- Two of these per gripper turn a servo horn's rotation into the sliding of two fingers.
- Datum: the servo's axis.
- Horn end: pivots 10.5 mm from the axis on a shoulder screw, 3 mm in diameter, with a 2.2 mm long shoulder; its thread goes into the horn.
- Finger end: moves on a straight line through the axis, from 9.4 mm (closed hard) to 26.8 mm (open). A like screw comes up through the finger, which turns on the shoulder; its M2 thread is 2 mm long.
- Height: 2.4 mm between the finger's top and the horn's underside.
- Obstacle: the horn's hub, 10 mm across, fills the middle at that height.
- Pull: up to 50 N between the pivots, with the servo stalled and the fingers closed.
- 400 a year, indoors.

With a 10.5 mm crank, 18.5 mm between the pivots gives a possible travel of 8 to 29 mm. The 9.4 to 26.8 mm needed stays short of both dead points, so the crank can't lock.

A straight link would hit the hub as the fingers close. I bend its outline into a knee, 7.2 mm out before rounding, which still clears the hub by about 0.6 mm when closed hard.

The knee costs bending. Its middle runs 5.8 mm off the line of pull, so 50 N makes 290 N·mm. On a straight section 5.2 mm wide and 2 mm thick that would be 32 MPa. The knee's mid-line radius is only 5.2 mm, which raises it to 49 MPa at the inner edge, plus 5 MPa of direct pull: still little for 5052.

It is a flat piece, laser-cut from 2 mm sheet with no folds. That thickness leaves play in the 2.4 mm gap and lets the horn screw's shoulder stand just proud, so it clamps without pinching. The horn end is drilled 3.1 mm to turn on its screw; the finger end is tapped M2.

CAD program (CadQuery, mm):

```python
"""Gripper link. The crank's screw stands at the origin; the knee passes round the horn's hub when the fingers close."""

import math

import cadquery as cq

LINK_L = 18.5
LINK_KNEE = 7.2
LINK_WIDTH = 5.2
LINK_T = 2
LINK_HOLE = 3.1

knee = (LINK_L / 2, LINK_KNEE)
slope = math.atan2(knee[1], knee[0])
s, c = math.sin(slope), math.cos(slope)
w = LINK_WIDTH / 2

# The knee's bend: its centre line has a radius of LINK_WIDTH
bend_x, bend_y = knee[0], knee[1] - LINK_WIDTH / c
r_out = LINK_WIDTH + w
r_in = LINK_WIDTH - w

result = (
    cq.Workplane("XY")
    .moveTo(-w * s, w * c)
    .lineTo(bend_x - r_out * s, bend_y + r_out * c)
    .threePointArc((bend_x, bend_y + r_out), (bend_x + r_out * s, bend_y + r_out * c))
    .lineTo(LINK_L + w * s, w * c)
    .threePointArc((LINK_L + w * c, -w * s), (LINK_L - w * s, -w * c))
    .lineTo(bend_x + r_in * s, bend_y + r_in * c)
    .threePointArc((bend_x, bend_y + r_in), (bend_x - r_in * s, bend_y + r_in * c))
    .lineTo(w * s, -w * c)
    .threePointArc((-w * c, -w * s), (-w * s, w * c))
    .close()
    .moveTo(0, 0)
    .circle(LINK_HOLE / 2)
    .moveTo(LINK_L, 0)
    .circle(2 / 2)
    .extrude(LINK_T)
)
```
